An M16 tie rod runs across the inside of a robot's cast column and holds a pivot pin in the opposite wall. This part goes under the rod's nut.

- It lies on a milled face on an iron boss about 84 mm across, with a 17.5 mm hole in the middle.
- The rod stands 28 mm out of that face. The nut is 24 mm across flats and 14.8 mm high, and must be on its full thread.
- The nut is tightened to 40 kN, and the pull should spread into the iron.
- Indoors, with dust and hose-down.
- Yearly need: 400.

The job is to spread a nut's pressure, so a flat disc is enough. I cut it on the laser from C45 plate with its hole, and it needs no further machining.

Under the nut alone, 40 kN would press on about 210 mm², or 190 MPa. Through 7.94 mm of plate the load widens at about 45° to a circle of 40 mm. That is some 1,000 mm², or 40 MPa on the iron.

Disc and nut together take 7.94 + 14.8 = 22.7 mm of the rod's 28, so about 5 mm of thread still shows. The disc is 84 mm across, so it covers the boss's bare milled face, and its 17.5 mm hole matches the boss. It is blackened.

CAD program (CadQuery, mm):

```python
"""Tie disc."""

import cadquery as cq

CLEARANCE = {3: 3.4, 4: 4.5, 5: 5.5, 6: 6.6, 8: 9, 10: 11, 12: 13.5, 16: 17.5, 20: 22, 24: 25}
TIE_DISC = (42, 7.94)

size = TIE_DISC

plate = (
    cq.Workplane("XY")
    .circle(size[0])
    .circle(CLEARANCE[16] / 2)
    .extrude(size[1])
)

result = plate
```
